A child locks and unlocks a prosthetic hand by turning one ring 60° with the other hand. Distances run up the arm from the hand's end face. The hand's collar is 37.6 mm across up to 6.5 mm, then a 32.6 mm neck, then three lugs, 37.2 mm across, from 8.7 to 10.7 mm, with gaps of about 67° between them. A 38.3 mm O-ring stands round the collar at 4.2 mm, and an index pin of 1.5 mm sticks out to 21.3 mm radius at 1.5 mm. On the socket side the ring turns on a 23.94 mm barrel, held by a snap ring, up to 26 mm across, whose rear face is at 12.8 mm; a flange begins at 15.6 mm. Two sprung 3 mm balls and a 2.5 mm stop pin, projecting 1.8 mm, reach out of that flange at 16 mm radius. The ring carries 220 N and should lie flush with the 43 mm wrist. We need 60 a year, fit for rain and mud.

The ring joins two halves, so it needs a bore for each: 37.8 mm over the collar, which squeezes the O-ring by 0.25 mm, and 24 mm on the barrel. It is turned from 6061-T6 bar, 43 mm across and 15.1 mm long, and knurled so that wet fingers can turn it.

Three inner lugs, bored 33 mm and 1.9 mm thick, turn into the hand's neck in front of its lugs. Each pair overlaps over about 22 mm², so 220 N presses with 3.3 MPa. The milled gaps between them let the hand's lugs through when the ring is open.

The rear face holds the rest: a 3 mm wide curved slot, 2 mm deep, that meets the stop pin at both ends of the 60°, and four conical seats, so each ball drops into one when locked and another when open. A notch at the front edge clears the index pin and shows how far the ring is turned. It ends at 2.8 mm, 0.55 mm behind the pin. Run back to 8 mm, it would lay the O-ring and the neck open to mud over 68°, and its edges would scrape the O-ring at every turn. A 0.4 mm chamfer at the bore opens the notch's rear edge to 38.6 mm across, so that the 38.3 mm O-ring slides in uncut; the chamfer ends at 3.2 mm, where the seated O-ring begins.

The model, in OpenSCAD:

```openscad
// Fastening ring.

$fn = 180;
eps = 0.01;

WRIST_D = 43;
INDEX_PIN_D = 1.5;
INDEX_PIN_ANGLE = 110;
LUG_ANGLE = 20;
GAP_W = 6;
RING_GAP = 69;
RING_GAP_R = 15.85;
RING_LUG_BORE = 33;
RING_LUG_Z = 6.7;
RING_GROOVE_Z = [8.6, 11];
BARREL_D = 24;
SNAP_Z = 11.6;
SNAP_T = 1.2;
SNAP_ROOM = 28.4;
RING_FRONT = 0.3;
RING_HUB = SNAP_Z + SNAP_T;  // the detents press the hub against the snap ring
RING_BACK = 15.4;
RING_BORE = 37.8;
RING_TURN = 60;
NOTCH_END = 2.8;  // the notch and its lead-in end ahead of the seated O-ring
NOTCH_PLAY = 0.5;
NOTCH_LEAD = 0.4;
STOP_PIN_D = 2.5;
STOP_PIN_ANGLE = 120;
STOP_SLOT_W = 3;
STOP_SLOT_DEPTH = 2;
DETENT_R = 16;
DETENT_ANGLES = [30, 210];
DETENT_SEAT = 3;

function polar(r, angle) = [r * cos(angle), r * sin(angle)];

// Points along an arc, up to but without its end point
function arc(r, start, end, centre = [0, 0]) =
    let (n = ceil($fn * abs(end - start) / 360))
    [for (i = [0 : n - 1]) centre + polar(r, start + (end - start) * i / n)];

function thirds(first) = [for (k = [0 : 2]) first + 120 * k];

module arc_slot(r, width, start, end) {
    polygon(concat(
        arc(r + width / 2, start, end),
        arc(width / 2, end, end + 180, polar(r, end)),
        arc(r - width / 2, end, start),
        arc(width / 2, start + 180, start + 360, polar(r, start))
    ));
}

DETENT_SEATS = [for (angle = DETENT_ANGLES, turn = [0, RING_TURN]) angle - turn];
NOTCH_HALF = asin((INDEX_PIN_D + 2 * NOTCH_PLAY) / RING_BORE);
NOTCH = [INDEX_PIN_ANGLE - RING_TURN - NOTCH_HALF, INDEX_PIN_ANGLE + NOTCH_HALF];
STOP_SHORT = (STOP_SLOT_W - STOP_PIN_D) / 2 / DETENT_R * 180 / PI;
STOP_SLOT = [STOP_PIN_ANGLE - RING_TURN + STOP_SHORT, STOP_PIN_ANGLE - STOP_SHORT];
LUG_GAPS = thirds(LUG_ANGLE + RING_TURN);

// The outside is knurled.
module fastening_ring() {
    r = WRIST_D / 2;
    skirt = RING_BORE / 2;
    lug = RING_LUG_BORE / 2;
    snap = SNAP_ROOM / 2;
    bore = BARREL_D / 2;
    behind = RING_GROOVE_Z[0];
    hub = RING_GROOVE_Z[1];

    difference() {
        rotate_extrude()
            polygon([
                [skirt + 0.5, RING_FRONT], [r - 0.3, RING_FRONT], [r, RING_FRONT + 0.3],
                [r, RING_BACK - 0.5], [r - 0.5, RING_BACK], [bore + 0.3, RING_BACK],
                [bore, RING_BACK - 0.3], [bore, RING_HUB], [snap, RING_HUB], [snap, hub],
                [skirt, hub], [skirt, behind], [lug, behind], [lug, RING_LUG_Z],
                [skirt, RING_LUG_Z], [skirt, RING_FRONT + 0.9]
            ]);

        for (angle = LUG_GAPS)
            linear_extrude(behind + 1)
                arc_slot(RING_GAP_R, GAP_W, angle - RING_GAP / 2, angle + RING_GAP / 2);

        // Notch, with a chamfer at the bore on its rear edge, over which the O-ring slides in
        rotate([0, 0, NOTCH[0]])
            rotate_extrude(angle = NOTCH[1] - NOTCH[0])
                polygon([
                    [skirt - 1, 0], [r + 1, 0], [r + 1, NOTCH_END],
                    [skirt + NOTCH_LEAD, NOTCH_END],
                    [skirt - NOTCH_LEAD, NOTCH_END + 2 * NOTCH_LEAD],
                    [skirt - 1, NOTCH_END + 2 * NOTCH_LEAD]
                ]);

        // Slot of the stop pin, and a seat for each detent at each end of the turn
        translate([0, 0, RING_BACK - STOP_SLOT_DEPTH])
            linear_extrude(STOP_SLOT_DEPTH + eps)
                arc_slot(DETENT_R, STOP_SLOT_W, STOP_SLOT[0], STOP_SLOT[1]);
        for (angle = DETENT_SEATS)
            rotate([0, 0, angle])
                translate([DETENT_R, 0, RING_BACK - DETENT_SEAT / 2])
                    cylinder(h = DETENT_SEAT / 2 + eps, r1 = 0, r2 = DETENT_SEAT / 2 + eps);
    }
}

fastening_ring();
```
